Where the lid of an aerosol-tight centrifuge rotor meets the central hub, a small ring seal is needed. The lid has a downward face from 15.95 to 20.3 mm radius; take heights from it. Directly under the face, a groove 1.5 mm high runs from 18.8 to 20.3 mm radius. The hub carries a smooth cone, 31 mm across at -0.9 mm and 42 mm across at -5.9 mm with the lid locked, give or take 0.15 mm. The lid comes straight down and must not drag the seal over the hub, which is 31 mm across above the cone. Speed is 15,060 rpm, and the rotor goes through 121 °C steam. One per rotor, 6,000 a year.

The cone invites a seal that lands on it from above instead of rubbing along the hub. I mould it in silicone of 30 Shore A, soft enough to follow the cone at a low push.

Its outer part is a rib 1.5 mm high that fills the groove and holds it. Inside, a bead hangs down with a tip rounded to 0.4 mm. The tip meets the cone 0.6 mm before the lid is locked, so with 0.15 mm of error either way it is still squeezed by more than 0.4 mm. The flat back lies on the lid's face, which takes the push.

The inner face is at 16.4 mm radius, 0.9 mm clear of the hub's straight part, so the seal touches nothing on the way down. All its shapes open downward from the flat back, and the two-part mould parts there, away from the bead.

The model, in build123d:

```python
"""Sleeve seal. Here z runs from the lid's top face, so the downward face on which the seal's back lies is at -22.7."""

from build123d import *

CUFF_R, CUFF_TOP, CUFF_RIB = (18.8, 20.3), -22.7, 1.5  # a groove in the sleeve holds the sleeve seal by its rib
CUFF_BEAD_R, CUFF_TIP, CUFF_ROUND = (16.4, 17.8), -26, 0.4  # its bead is squeezed on the hub's conical foot


def notch(r, root, z, width):
    """A square groove in a round face, from its upper edge to its lower."""
    return [(r, z + width / 2), (root, z + width / 2), (root, z - width / 2), (r, z - width / 2)]


CUFF = notch(*CUFF_R, CUFF_TOP - CUFF_RIB / 2, CUFF_RIB)[1:]
outline = CUFF[:2] + [(CUFF_BEAD_R[1], CUFF_TOP - CUFF_RIB), (CUFF_BEAD_R[0], CUFF_TIP, CUFF_ROUND), (CUFF_BEAD_R[0], CUFF_TOP)]

with BuildPart() as part:
    with BuildSketch(Plane.XZ) as section:
        Polygon(*[corner[:2] for corner in outline], align=None)
        for r, z, radius in (corner for corner in outline if len(corner) == 3):
            fillet(section.vertices().sort_by_distance((r, z, 0))[0], radius)
    revolve(axis=Axis.Z)

result = part.part
```
